Inside a diffusion pump, a copper block cools the baffle that keeps oil out of the chamber. Water has to reach that block and return, and no joint that could leak water may lie in the vacuum.

Distances are from the pump's axis, along a radial line. The block fills the space from 36.5 mm out to the body wall and is 42 mm wide. The wall is 124 mm inside and 127 outside, with two 6.1 mm holes 17 mm apart, parallel to the line and evenly either side of it. Outside, two sleeves of 6.1 mm bore, centred at 69 mm and 8 mm long, continue the holes; each takes 3.5 mm of tube. A jet stack of 34.5 mm radius is lifted out past the block.

The water is at up to 4 bar. Block, wall and sleeves are joined in one vacuum furnace run. The bender grips 9.5 mm. Build rate: 400 a year.

One unbroken tube settles the leak question: in through the wall, round inside the block and out again. Both ends stop 68.5 mm from the axis, in sleeves that stand at least 1.6 mm clear of the wall, so a bad water joint can drip only into the room.

The holes' 17 mm spacing sets the bend at 8.5 mm radius, tight for 6 mm tube. The legs are 18.5 mm long, which gives the bender its grip. They are straight and parallel, so the tube threads through the block and then slides outward through both holes. The bend comes no nearer to the axis than 38.5 mm, 2 mm behind the block's face and 4 mm clear of the stack.

The tube is 6 × 0.6 mm 304L, brazed to block, wall and sleeves; low carbon suits the slow cooling. With vacuum outside, the pressure across the wall is 5 bar: 0.5 × 6 / 1.2 = 2.5 MPa.

CAD program (build123d, mm):

```python
"""Water hairpin."""

from math import degrees
from build123d import *

PIPE_D = 6
PIPE_WALL = 0.6
PORT_PITCH = 17
SLEEVE_GAP = 1
SLEEVE_X = 69  # the port sleeves stand at least 1.6 clear of the wall, so that a water joint can leak only to the room
HAIRPIN_X = 50


def hairpin_path():
    """One unbroken tube from the air, through wall and cold block, and back to the air."""
    end = SLEEVE_X - SLEEVE_GAP / 2
    with BuildLine() as path:
        leg = Line((end, PORT_PITCH / 2), (HAIRPIN_X, PORT_PITCH / 2))
        bend = JernArc(leg @ 1, leg % 1, PORT_PITCH / 2, 180)
        Line(bend @ 1, (end, -PORT_PITCH / 2))
    return path.wire()


path = hairpin_path()

lengths = []
for edge in path.order_edges():
    with BuildPart() as part:
        with BuildSketch(Plane(edge @ 0, z_dir=edge % 0)):
            Circle(PIPE_D / 2)
            Circle(PIPE_D / 2 - PIPE_WALL, mode=Mode.SUBTRACT)
        if edge.geom_type == GeomType.LINE:
            extrude(amount=edge.length)
        else:
            axis = Axis(edge.arc_center, (edge @ 0 - edge.arc_center).cross(edge % 0))
            revolve(axis=axis, revolution_arc=degrees(edge.length / edge.radius))
    lengths.append(part.solid())

result = lengths[0].fuse(*lengths[1:], glue=True, tol=1e-4)
```
